Design the output flange of a palletizing robot's wrist, which carries 180 kg and sees 1,500 N m at peak. Heights count upward from the tool face. That face follows ISO 9409-1: a 160 mm circle with eleven M12 threads and one 12 mm dowel hole, and a 100 mm recess for the tool's spigot, which enters 5 mm. At 34 mm lies the reducer's output, 124 mm across, with a 60 mm pilot 6 mm high and nine M10 threads on an 80 mm circle. A plate 10 mm thick with a 125 mm opening is screwed on from above with three M8 on a 176 mm circle. Fixed screw heads reach down to 30 mm at 98 mm radius. A 6 mm gauge pin must find the zero position at the rim. Production is 600 a year.

Two patterns have to meet in 34 mm: the tool's wide one and the reducer's narrow one. I turn the flange from C45 bar as a stepped disc, then drill, ream and tap it, and zinc-plate it against rust.

The rim is 200 mm across and 15 mm thick, which gives the M12 threads more than their diameter. With the 10 mm plate on top it reaches 25 mm, 5 mm under the fixed screw heads. The upper step matches the reducer's 124 mm and centres on its pilot.

Nine M10 screws go in from the tool side. Each has to pass 1,500 / (0.04 × 9) = 4.2 kN by friction, so they are of class 12.9. Their counterbores are 11 mm deep below the 8 mm recess, which keeps the heads clear of the tool's spigot and leaves 15 mm of steel under them.

A reamed hole in the rim takes the gauge pin.

The model, in CadQuery:

```python
"""Tool flange."""

import cadquery as cq

AXIS_4 = 45
CLEARANCE = {8: 9, 10: 11, 12: 13.5}
HEAD = {8: 13, 10: 16, 12: 18}  # ISO 4762
CARRIER, PILOT = 124, 60
OUTPUT_CIRCLE, OUTPUT_SCREW, OUTPUT_SCREWS = 80, 10, 9
WRIST_GAUGE = 6

FLANGE_HEIGHT = 34
GAUGE_4_ANGLE = 150
FLANGE_CIRCLE, FLANGE_RECESS, RECESS_DEPTH, DOWEL = 160, 100, 8, 12  # ISO 9409-1-160-11-M12
FLANGE_RIM, FLANGE_SINK = 15, 19

profile = [
    (0, RECESS_DEPTH),
    (FLANGE_RECESS / 2, RECESS_DEPTH),
    (FLANGE_RECESS / 2, 0.8),
    (FLANGE_RECESS / 2 + 0.8, 0),
    (99, 0),
    (100, 1),
    (100, FLANGE_RIM - 0.5),
    (99.5, FLANGE_RIM),
    (CARRIER / 2, FLANGE_RIM),
    (CARRIER / 2, FLANGE_HEIGHT - 0.8),
    (CARRIER / 2 - 0.8, FLANGE_HEIGHT),
    (PILOT / 2 + 0.8, FLANGE_HEIGHT),
    (PILOT / 2, FLANGE_HEIGHT - 0.8),
    (PILOT / 2, FLANGE_HEIGHT - 7),
    (0, FLANGE_HEIGHT - 7),
]

# Radial gauge hole in the rim, with its drill point
gauge_hole = (
    cq.Workplane("XY")
    .polyline([(100, 0), (100, WRIST_GAUGE / 2), (90, WRIST_GAUGE / 2), (90 - 0.3 * WRIST_GAUGE, 0)])
    .close()
    .revolve(360, (0, 0), (1, 0))
    .rotate((0, 0, 0), (0, 0, 1), GAUGE_4_ANGLE + AXIS_4)
    .translate((0, 0, FLANGE_RIM / 2))
)

base = cq.Workplane("XY")

result = (
    cq.Workplane("XZ")
    .polyline(profile)
    .close()
    .revolve(360, (0, 0), (0, 1))
    # Eleven M12 tool threads and the dowel hole
    .copyWorkplane(base)
    .polarArray(FLANGE_CIRCLE / 2, 0, 360, 12)
    .circle(DOWEL / 2)
    .cutBlind(FLANGE_RIM)
    # M8 tool plate screws
    .copyWorkplane(base)
    .polarArray(176 / 2, 105, 360, 3)
    .circle(8 / 2)
    .cutBlind(FLANGE_RIM)
    # Screws to the wrist reducer, heads sunk from the recess
    .copyWorkplane(base)
    .polarArray(OUTPUT_CIRCLE / 2, 0, 360, OUTPUT_SCREWS)
    .circle(CLEARANCE[OUTPUT_SCREW] / 2)
    .cutBlind(FLANGE_HEIGHT)
    .copyWorkplane(base)
    .polarArray(OUTPUT_CIRCLE / 2, 0, 360, OUTPUT_SCREWS)
    .circle((HEAD[OUTPUT_SCREW] + 2) / 2)
    .cutBlind(FLANGE_SINK)
    .cut(gauge_hole)
)
```
